- Left leg of an inside caliper for bores of 20 to 500 mm. A mirrored leg faces it across x = 0.
- Datum: pivot centre, x outward, y up, leg shut.
- Pivot: a 4.95 mm waist between 11.5 mm flanges, 4.9 mm apart. The leg swings out 37°, where the pair must stop itself.
- Spring: a 1.5 mm strip, slotted 5 mm wide, presses inward with 180 N at (7.6, 2.2). Relative to the leg it turns from 29° above horizontal to about 18° below.
- Screw post at (5, −31.5) on the back: journal 3.9 × 3.7 mm. A 1.5 × 6 mm pin holds it, 2 mm under the back at y = −33.8. Pull: up to 400 N inward.
- The foot touches at y = −495. The pair must enter a 20 mm bore 400 mm deep.
- Rubs on cast iron; 150 g at most; 2,000 a year.

A long flat part with a wearing foot suits C45 plate: laser-cut, milled, hardened at the foot and ground to 4.8 mm to run between the flanges.

The outer edge lies 9 mm out at the pivot and 7 mm near the ankle, so the pair enters a 20 mm bore. The foot turns out to 8.6 mm. Its face is rounded 1.5 mm at both sides, so no sharp side edge meets the bore.

A 5 mm round seat takes the waist. The notch corner sits at (7.6, 2.2), with flanks at 36° up and 25° down that clear the strip's swing. The horn above meets its twin at 37°.

The post hole is 4 mm wide and 3.9 mm deep, leaving a 0.9 mm floor. The weakest section is at the pin hole: bending reaches at most 400 N × 31.5 mm ÷ 34.5 mm³ = 365 MPa, near yield, so it needs a test.

The part in FreeCAD (millimetres):

```python
"""Left leg."""

import FreeCAD as App
import Part
from FreeCAD import Vector
from math import cos, radians, sin

REACH = 495  # pivot to tip
LEG_T = 4.8  # ground from 5 plate
LEG_IN, LEG_OUT = 1, 9
HORN = (8.2, 10.8)  # the horns' tips meet here when the legs are wide open; a land blunts their points
KNEE, ANKLE, INSTEP = (7, -443), (4.1, -483), (0, -484)
ANKLE_R, INSTEP_R = 4, 14
TOE_X, TOE_H, TOE_R = 8.6, 4.2, 1.5  # measuring face, with both its edges rounded
TIP = 0.5  # land at the point of the foot
NOTCH = (7.6, 2.2)  # the notch's upper corner, in which the inner edge of the bow's end pivots
FLOOR_L, FLOOR_LEAN = 1.7, 15  # its flat floor: as the leg opens, the bow's end rocks over onto its lower edge
NOTCH_UP, NOTCH_DOWN = 36, 25  # its flanks, flared for the bow's swing
POST = (5, -31.5)  # the posts stand behind the legs
POST_HOLE, POST_DEPTH = 4, 3.9  # a blind hole in the leg's back
WAIST_D = 5
POST_PLAY, GROOVE_D = 0.1, 3
PIN_D = 1.5
PIN_DEPTH = 2  # under the leg's back
PIN_Y = POST[1] - (GROOVE_D + PIN_D + POST_PLAY) / 2


def polar(radius, angle):
    return Vector(radius * cos(radians(angle)), radius * sin(radians(angle)), 0)


def plate(points, thickness):
    """A flat plate, centred on the XY plane."""
    outline = [Vector(p[0], p[1], -thickness / 2) for p in points]
    return Part.Face(Part.makePolygon(outline + outline[:1])).extrude(Vector(0, 0, thickness))


def round_corner(shape, corner, radius):
    """Fillet the upright edge at a corner of a plate."""
    middle = Vector(*corner, 0)
    edge = min(shape.Edges, key=lambda e: e.CenterOfMass.distanceToPoint(middle))
    return shape.makeFillet(radius, [edge])


def leg_blank():
    """The leg with its notch, but without its seat."""
    upper = Vector(*NOTCH, 0)
    lower = upper + polar(FLOOR_L, FLOOR_LEAN - 90)
    notch = plate(
        [upper + polar(2 * FLOOR_L, NOTCH_UP), upper, lower, lower + polar(2 * FLOOR_L, -NOTCH_DOWN)],
        2 * LEG_T,
    )
    leg = plate(
        [(LEG_IN, LEG_IN), INSTEP, (TOE_X - TIP, -REACH), (TOE_X, -REACH), (TOE_X, TOE_H - REACH), ANKLE, KNEE,
         (LEG_OUT, 0), (LEG_OUT, HORN[1]), HORN],
        LEG_T,
    )
    leg = round_corner(leg, ANKLE, ANKLE_R)
    leg = round_corner(leg, INSTEP, INSTEP_R)
    return leg.cut(notch)


seat = Part.makeCylinder(WAIST_D / 2, 2 * LEG_T, Vector(0, 0, -LEG_T))

rounded_toe = Part.makeBox(2 * TOE_X, 2 * TOE_H, LEG_T, Vector(-TOE_X, -REACH, -LEG_T / 2))
rounded_toe = rounded_toe.makeFillet(
    TOE_R, [e for e in rounded_toe.Edges if abs(e.tangentAt(e.FirstParameter).y) > 0.9]
)
toe_edges = Part.makeBox(2 * TOE_R, 2 * TOE_H, 2 * LEG_T, Vector(TOE_X - TOE_R, -REACH, -LEG_T)).cut(rounded_toe)

post_hole = Part.makeCylinder(POST_HOLE / 2, POST_DEPTH, Vector(*POST, LEG_T / 2), Vector(0, 0, -1))
pin_hole = Part.makeCylinder(PIN_D / 2, LEG_OUT, Vector(0, PIN_Y, LEG_T / 2 - PIN_DEPTH), Vector(1, 0, 0))

result = leg_blank().cut(seat).cut(toe_edges).cut(post_hole).cut(pin_hole)
Part.show(result)
```
